- Job: front and handle of a plug-in power module with a fan behind it.
- Datum: the fan's axis at the case's front face; x right, z up, y forward.
- Case: x = −22.2 to 31.2, z = ±20.3. Modules stand at 55.5 mm pitch in 44 mm of height.
- Fan: 38 mm square, needs 2.3 l/s; two screw heads stand 3.2 mm proud at (15, 15) and (−15, −15).
- Case slots: inner faces at x = ±20.7, 12.4 mm high; 10.8 mm behind the face each has a ledge 0.85 mm deep, facing rearward. Outward there is room to x = −22.6 and 23.4.
- A latch tab, fitted first, spans x = 19.5 to 26.5, z = −14.3 to −7, and reaches y = 13.4. A fingertip must lift it.
- The door leaves 32 mm.
- Load: a 100 N pull by one hand.
- Flame class V-0; 6,000 a year.

At 6,000 a year an injection mould pays, and PC-ABS V0 suits snap arms. The body is 54.5 × 43 mm with 2 mm walls, and bows forward from 8 mm at its top and bottom to 15 mm at mid-height.

Scallops on both sides leave a waist 30 mm wide to pinch. They are also the air's way in to the hollow before the fan, and give a fingertip room at the latch tab. The tab comes through a window 8 mm wide, tall enough to pass its slanted end when the grip is pushed on.

Two arms, 1.4 mm thick, hook behind the case's ledges by 0.65 mm. Snapping in strains them 1.5 × 1.4 × 0.65/11² = 1.1%. At 50 N each, a barb's face bears about 7 MPa.

Openings in front of the barbs let the mould form them without side cores. Faces where its halves slide on each other have 3° of draft.

CAD program (CadQuery, mm):

```python
"""Rectifier grip. x = 0 is the middle of its width, z = 0 its lower edge, y = 0 the case's front face; y runs rearward. The fan's axis is at x = -4.5, z = 21.5."""

import math
import cadquery as cq

T = 1.21
FAN_X = -4.5
FACE_H, FACE_Z, SKIN, BEZEL_R, DRAFT = 43, 21.5, 2, 0.6, 1
SHUT_OFF = 3  # draft where the mould's cavity slides onto its core
BEZEL_X, BOW_END, BOW_TOP, WAIST, SCALLOP_R, CHEEK_Y = 27.25, -8, -15, 31, 37.5, -4
MOUTH = 20.75  # half the air opening behind the grip
ARM_X, ARM_T, ARM_W, ARM_L, BARB, BARB_L = 20.95, 1.4, 12, 11, 0.7, 3  # snap arms
ARMS = [cq.Location((FAN_X, 0, FACE_Z), (0, 1, 0), turn) for turn in (0, 180)]
LATCH_W = 7
LATCH_Z = T + 6
TAB_TOP = 15
UNIT_LATCH = (18.5, 12)


def front(y):
    """The plane at y, as seen from the front."""
    return cq.Workplane("XZ", origin=(0, y, 0))


def bowed(xs, end, top, inset=0):
    """A drafted body from y = 0 forward to a face that bows from end to top; inset gives the room inside it."""
    sag = end - top
    radius = (FACE_Z ** 2 + sag ** 2) / (2 * sag)
    bow = (
        cq.Workplane("YZ", origin=(-100, top + radius, FACE_Z))
        .circle(radius - inset)
        .extrude(200)
    )
    return (
        front(0)
        .moveTo(sum(xs) / 2, FACE_Z)
        .rect(xs[1] - xs[0], FACE_H - 2 * inset)
        .extrude(1 - top, taper=DRAFT)
        .intersect(bow)
        .edges("not >Y")
        .fillet(BEZEL_R)
    )


def latch_window(at, top, depth, draft):
    """The opening for a latch's tab"""
    width, height = LATCH_W + 1, top - LATCH_Z + 0.6
    grow = depth * math.tan(math.radians(draft))
    return (
        front(0)
        .moveTo(at[0], top - height / 2)
        .rect(width, height)
        .workplane(offset=depth)
        .moveTo(at[0], top - height / 2)
        .rect(width + 2 * grow, height + 2 * grow)
        .loft(ruled=True)
    )


def rectifier_room():
    width = BEZEL_X - FAN_X - MOUTH - 2 * SKIN
    cheek = (
        front(0)
        .moveTo(FAN_X + MOUTH + SKIN + width / 2, FACE_Z)
        .rect(width, FACE_H - 2 * SKIN)
        .extrude(-CHEEK_Y - SKIN, taper=DRAFT)
    )
    return bowed((FAN_X - MOUTH, FAN_X + MOUTH), BOW_END, BOW_TOP, SKIN).union(cheek)


def arm_side(y):
    """Half the width of a snap arm, and of the way to its barb, at that y."""
    return ARM_W / 2 - y * math.tan(math.radians(SHUT_OFF))


def scallop_outline(plane, side, grow):
    """The outline of one scallop, drawn on the plane and grown by that much all round."""
    centre = FAN_X + side * (WAIST / 2 + SCALLOP_R)
    radius = SCALLOP_R + grow
    half = FACE_H / 2 - SKIN + 0.2 + grow
    outer = side * (BEZEL_X + 2 + grow)
    inner = centre - side * math.sqrt(radius ** 2 - half ** 2)
    return (
        plane.moveTo(outer, FACE_Z - half)
        .lineTo(inner, FACE_Z - half)
        .threePointArc((centre - side * radius, FACE_Z), (inner, FACE_Z + half))
        .lineTo(outer, FACE_Z + half)
        .close()
    )


def rectifier_openings():
    """The scallops for fingers and air on both sides of the grip, the ways to the barbs, and the latch's window."""
    lean, shut, mouth = math.tan(math.radians(DRAFT)), math.tan(math.radians(SHUT_OFF)), CHEEK_Y - 1

    # as wide as the arm; in the wall it steps out, to meet the latch's window
    side = [(mouth, arm_side(mouth) + 1), (0, arm_side(0) + 1), (0, arm_side(0)), (ARM_L, arm_side(ARM_L))]
    tip = ARM_X - ARM_L * lean
    profile = (
        cq.Workplane("XY")
        .polyline([
            (ARM_X - mouth * lean, mouth),
            (tip, ARM_L),
            (tip - 3, ARM_L),
            (tip - 3 - (ARM_L - mouth) * shut, mouth),
        ])
        .close()
        .extrude(ARM_W, both=True)
    )
    way = (
        cq.Workplane("YZ")
        .polyline([(y, -z) for y, z in side] + side[::-1])
        .close()
        .extrude(BEZEL_X)
        .intersect(profile)
    )

    openings = latch_window(UNIT_LATCH, TAB_TOP, -mouth, SHUT_OFF)
    depth = CHEEK_Y - BOW_TOP + 1
    for hand in (-1, 1):
        start = scallop_outline(front(CHEEK_Y), hand, 0)
        scallop = scallop_outline(start.workplane(offset=depth), hand, depth * shut).loft(ruled=True)
        openings = openings.union(scallop)
    for place in ARMS:
        openings = openings.union(cq.Workplane(obj=way.val().moved(place)))
    return openings


tip = ARM_L + BARB_L
arm_sides = (
    cq.Workplane("YZ")
    .polyline([(0, -arm_side(0)), (tip, -arm_side(tip)), (tip, arm_side(tip)), (0, arm_side(0))])
    .close()
    .extrude(BEZEL_X)
)
arm = (
    cq.Workplane("XY")
    .polyline([
        (ARM_X - 1, 0),
        (ARM_X + ARM_T, 0),
        (ARM_X + ARM_T - 0.25, tip),
        (ARM_X - 0.1, tip),
        (ARM_X - 0.2 - BARB, ARM_L + 0.5),
        (ARM_X - 0.2 - BARB, ARM_L),
        (ARM_X - 1, ARM_L - 1),
    ])
    .close()
    .extrude(ARM_W / 2, both=True)
    .intersect(arm_sides)
)

bezel = bowed((-BEZEL_X, BEZEL_X), BOW_END, BOW_TOP).cut(rectifier_room())
for place in ARMS:
    bezel = bezel.union(cq.Workplane(obj=arm.val().moved(place)))
bezel = bezel.cut(rectifier_openings())

result = bezel
```
